We need the left side panel of a battery cabinet. It comes off every few years for a battery change and lets warm air and traces of gas out. No opening may pass a 12.5 ball.

Heights are from the base's underside, y rearward from the front wall's outer face. The frame's side is flat, with M4 threads at:

- y 9.5, heights 28, 285 and 544
- y 155 and 413, height 562
- y 155, height 12

The rear panel's outer face is at y 562.7. It has M4 threads 10.7 in from the frame's side, at heights 28, 285 and 544. The top cover's skirt comes down to 571.5 at its lowest. Under the base, castor plates occupy y 10 to 70 and 494 to 554, and swinging arms pass 3 below the base. The panel is part of the earthed skin. 2,000 a year.

A large cover that carries nothing can be 1 mm DC01, punched, folded and powder-coated, with bare screw seats for earthing.

The sheet ends at 571, which leaves a seam of at least 0.5 under the cover's skirt. Its rear edge wraps 18 round the rear panel and takes three screws there. The lower edge turns 8 under the base, but only over 400 of length, from y 82 to 482, so it stays clear of the castor plates. It reaches 1.3 below the base and clears the arms by 1.7. Both folds leave 0.3 to the frame for bend and paint tolerance.

The six side screws are countersunk and lie flush. They have the small, undercut M4 head for thin sheet, 7 across; a standard one, about 8 across, would stand proud.

Two upright strips of vents, each 71 staggered rows of four 4 mm holes, open about 71 cm². They run from 150 to 531 high, so air can rise past the batteries and leave. The webs between holes are at least 2.3 wide.

The model, in CadQuery:

```python
"""Left side panel."""

import math
import cadquery as cq

X, Y, Z = cq.Vector(1, 0, 0), cq.Vector(0, 1, 0), cq.Vector(0, 0, 1)
WIDTH, DEPTH, HEIGHT = 250, 590, 655
FASCIA_DEPTH = 26
GROUND = 70  # floor to the underside of the base
SKIN = 1
HALF = WIDTH / 2
FIT = 0.3  # room under a cover's folded edge, for the tolerance of bends and paint; its screws draw the edge in
PANEL_X = HALF - FIT
BACK = DEPTH - FASCIA_DEPTH
TOP_H = HEIGHT - GROUND
CLEAR = {3: 3.4, 4: 4.5, 5: 5.5, 6: 6.6, 8: 9}
FLUSH_HEAD = 7
SKIN_SINK = 0.7
SKIRT = 13.5
SEAM = 0.5
PANEL_H = TOP_H - SKIRT - SEAM
VENT_D, VENT_PITCH, VENT_COLUMNS, VENT_ROWS = 4, 6.4, 4, 71
VENT_Y, VENT_H = (22, 486.5), (150, 531)
FRONT_SCREW_Y, EDGE_SCREW_H = 9.5, (28, 285, 544)
RAIL_SCREW_Y, RAIL_SCREW_H = (155, 413), 562
BASE_SCREW_H = 12
WRAP = 18
WRAP_SCREW_X = 113
UNDERLAP, UNDERLAP_LENGTH = 8, 400  # the sides wrap under the base between the castors


def flange(corner, out, up, length, height, t):
    """A square bend and its leg. corner: middle of the sharp outside edge; out: from the web to that edge; up: along the leg."""
    s = math.sqrt(0.5)
    return (
        cq.Workplane(cq.Plane(origin=corner, xDir=out, normal=out.cross(up)))
        .moveTo(-2 * t, 0)
        .threePointArc((-2 * t + 2 * t * s, 2 * t - 2 * t * s), (0, 2 * t))
        .lineTo(0, height)
        .lineTo(-t, height)
        .lineTo(-t, 2 * t)
        .threePointArc((-2 * t + t * s, 2 * t - t * s), (-2 * t, t))
        .close()
        .extrude(length / 2, both=True)
    )


def evenly(limits, count):
    return [limits[0] + k * (limits[1] - limits[0]) / (count - 1) for k in range(count)]


def make_left_side_panel():
    vents = [
        (y + (column + row % 2 / 2) * VENT_PITCH, h)
        for y in VENT_Y
        for row, h in enumerate(evenly(VENT_H, VENT_ROWS))
        for column in range(VENT_COLUMNS)
    ]
    # bend relief at both ends of the underlap
    relief = UNDERLAP_LENGTH / 2 + 2 * SKIN
    low, web = -SKIN - FIT, BACK - 2 * SKIN
    outline = [
        (0, low),
        (BACK / 2 - relief, low),
        (BACK / 2 - relief, SKIN - FIT),
        (BACK / 2 + relief, SKIN - FIT),
        (BACK / 2 + relief, low),
        (web, low),
        (web, PANEL_H),
        (0, PANEL_H),
    ]
    panel = (
        cq.Workplane("YZ")
        .polyline(outline)
        .close()
        .pushPoints(vents)
        .circle(VENT_D / 2)
        .extrude(SKIN)
        .union(flange((0, BACK, PANEL_H / 2), Y, X, PANEL_H, WRAP, SKIN))
        .union(flange((0, BACK / 2, -SKIN - FIT), -Z, X, UNDERLAP_LENGTH, UNDERLAP, SKIN))
    )
    # Seats for the flush M4 screws
    panel = (
        panel.copyWorkplane(cq.Workplane("ZY"))
        .pushPoints([(h, y) for y, h in PANEL_SCREWS])
        .cskHole(FLUSH_HEAD - 2 * SKIN_SINK, FLUSH_HEAD, 90)
    )
    return (
        panel.copyWorkplane(cq.Workplane("ZX", origin=(0, BACK, 0)))
        .pushPoints([(h, PANEL_X - WRAP_SCREW_X) for h in EDGE_SCREW_H])
        .hole(CLEAR[4], SKIN)
    )


PANEL_SCREWS = [(FRONT_SCREW_Y, h) for h in EDGE_SCREW_H] + [(y, RAIL_SCREW_H) for y in RAIL_SCREW_Y] + [(RAIL_SCREW_Y[0], BASE_SCREW_H)]

result = make_left_side_panel()
```
